- Closes the rear of a 60 mm square motor over its angle encoder and lets one cable out.
- Datum: centre of the bracket's rear face, z rearward, x to the cable side.
- Bracket: 60 x 60 mm, corners recessed 11 x 11 mm. Four bosses, 5.4 mm across and 2.5 high, tapped M3, at (26, -15), (15, 26), (-26, 15), (-15, -26).
- Gasket: 1.5 mm thick, to be squeezed 10 to 25%.
- Keep 48 mm diameter free up to z = 29 for the encoder.
- Cable: 6 mm, leaves along +x at z = 8.5 through a 9 mm rubber ring that needs a seat 3 mm deep. A 26 x 12 mm plate presses the ring, with two 2.5 mm screws 18 mm apart that go 5.5 mm deep.
- A clamp on the cable, 11.4 mm across its ears, pulls on the wall from inside.
- Room: to z = 37, and 4 mm beyond the side at the outlet.
- IP55, 40 C ambient. 20,000 a year.

At 20,000 a year a mould pays, and flame-retardant PBT-GF30 is stiff enough to press a gasket between four screws. Walls are 2 mm with 0.6 degrees of draft.

Pockets 1.35 mm deep in the open edge sit on the bracket's bosses. They leave 1.15 mm for the gasket, a squeeze of 23% however hard the screws are tightened. The screw heads sit in corner notches 6.5 mm deep, so a 30 mm screw reaches 6 mm into the thread.

A 2 mm wall cannot hold a 3 mm seat. The outlet is therefore raised by 2.3 mm, which leaves a lip of about 1.3 mm behind the rubber. The 6.6 mm cable hole in that lip is too small for the clamp's ears. Ribs inside back up the two screw holes, which are 6.1 mm deep, and keep them blind so that no water enters. The outlet needs one slide in the mould.

The model, in build123d:

```python
"""Encoder cover.

The model's z = 0 is the cover's open edge, 1.15 mm rearward of the bracket's face.
BAND_Z, BODY_L and OUTLET_Z count from the face of the motor's front flange.
"""

from build123d import *

SIDE, RECESS_AT, RECESS_R = 60, 19, 6
BAND_Z = 86.5
BAND_T = 5
BODY_L = 124.5
BAND_END = BAND_Z + BAND_T
DRAFT = 0.6
LOBE_X = 26
LOBE_Y = 15
WALL = 2
SEAL_GAP = 1.15
COVER_Z = BAND_END + SEAL_GAP
COVER_L, NOTCH_L, NOTCH_ROOM = BODY_L - COVER_Z, 6.5, 3.5
LAND_D, LAND_H = 5.4, 2.5  # screw bosses of the rear bracket; they limit the gasket's squeeze
OUTLET_Z, OUTLET_W, OUTLET_L, OUTLET_R, OUTLET_H, OUTLET_PITCH = 100, 26, 12, 3, 2.3, 18
CABLE_HOLE = 6.6
GROMMET_D = 9
GROMMET_SEAT = 3


def quarters(x, y):
    return [(x, y), (-y, x), (-x, -y), (y, -x)]


COVER_SCREWS = quarters(LOBE_X, -LOBE_Y)
ON_BASE = (Align.CENTER, Align.CENTER, Align.MIN)


def body_outline(inset=0):
    """The square with four recessed corners that all housing sections share."""
    with BuildSketch() as outline:
        Rectangle(SIDE - 2 * inset, SIDE - 2 * inset)
        width = SIDE - 2 * (RECESS_AT - inset)
        with GridLocations(SIDE, SIDE, 2, 2):
            RectangleRounded(width, width, RECESS_R + inset, mode=Mode.SUBTRACT)
        fillet(outline.vertices().group_by(SortBy.DISTANCE)[-1], 1)
    return outline.sketch


def looking_down(z):
    return Plane((0, 0, z), x_dir=(1, 0, 0), z_dir=(0, 0, -1))


def cable_side(z, y=0, height=0):
    """A place on the cable side: its z points out of the motor, its x rearward."""
    return Plane((SIDE / 2 + height, y, z), x_dir=(0, 0, 1), z_dir=(1, 0, 0)).location


def screw_corners(room):
    """The four corners of the cover's end, to a given distance from their screws."""
    with BuildSketch(looking_down(COVER_L)) as corners:
        with PolarLocations(0, 4), Locations((LOBE_X - room, LOBE_Y - room)):
            RectangleRounded(16, 16, room, align=Align.MIN)
    return corners.sketch


def cover_room():
    """The hollow of the cover, which keeps one wall round the screws and their notches."""
    with BuildPart() as room:
        extrude(body_outline(WALL), COVER_L - WALL)
        draft(room.faces().filter_by(Plane.XY, reverse=True), Plane.XY, DRAFT)
        fillet(room.edges().group_by(Axis.Z)[-1], 0.5)
        extrude(screw_corners(NOTCH_ROOM + 0.3), COVER_L + 1, taper=DRAFT, mode=Mode.SUBTRACT)
        extrude(screw_corners(NOTCH_ROOM + WALL), NOTCH_L + WALL, taper=DRAFT, mode=Mode.SUBTRACT)
        with BuildSketch(looking_down(COVER_L)):  # ribs keep the plate's screw holes blind
            with Locations((SIDE / 2, 0)), GridLocations(0, OUTLET_PITCH, 1, 2):
                RectangleRounded(10.8, 5.6, 1)
        extrude(amount=COVER_L + 1, taper=DRAFT, mode=Mode.SUBTRACT)
        with Locations(*COVER_SCREWS):  # seats on the bracket's bosses
            Cylinder(LAND_D / 2 + 0.1, LAND_H - SEAL_GAP, align=ON_BASE)
    return room.part


outlet = cable_side(OUTLET_Z - COVER_Z, height=OUTLET_H)
with BuildPart() as cover:
    extrude(body_outline(), COVER_L, taper=DRAFT)
    fillet(cover.edges().group_by(Axis.Z)[-1], 0.5)
    extrude(screw_corners(NOTCH_ROOM), NOTCH_L, taper=1, mode=Mode.SUBTRACT)
    with BuildSketch(Plane(outlet).offset(-OUTLET_H - 1)):
        RectangleRounded(OUTLET_L, OUTLET_W, OUTLET_R)
    extrude(amount=OUTLET_H + 1, taper=1)
    add(cover_room(), mode=Mode.SUBTRACT)
    with Locations(*COVER_SCREWS):
        Cone(1.6, 1.9, COVER_L - NOTCH_L, align=ON_BASE, mode=Mode.SUBTRACT)
    with Locations(outlet):
        CounterBoreHole(CABLE_HOLE / 2, GROMMET_D / 2, GROMMET_SEAT, depth=5)
        with GridLocations(0, OUTLET_PITCH, 1, 2):
            Hole(1, depth=6.1)

result = cover.part
```
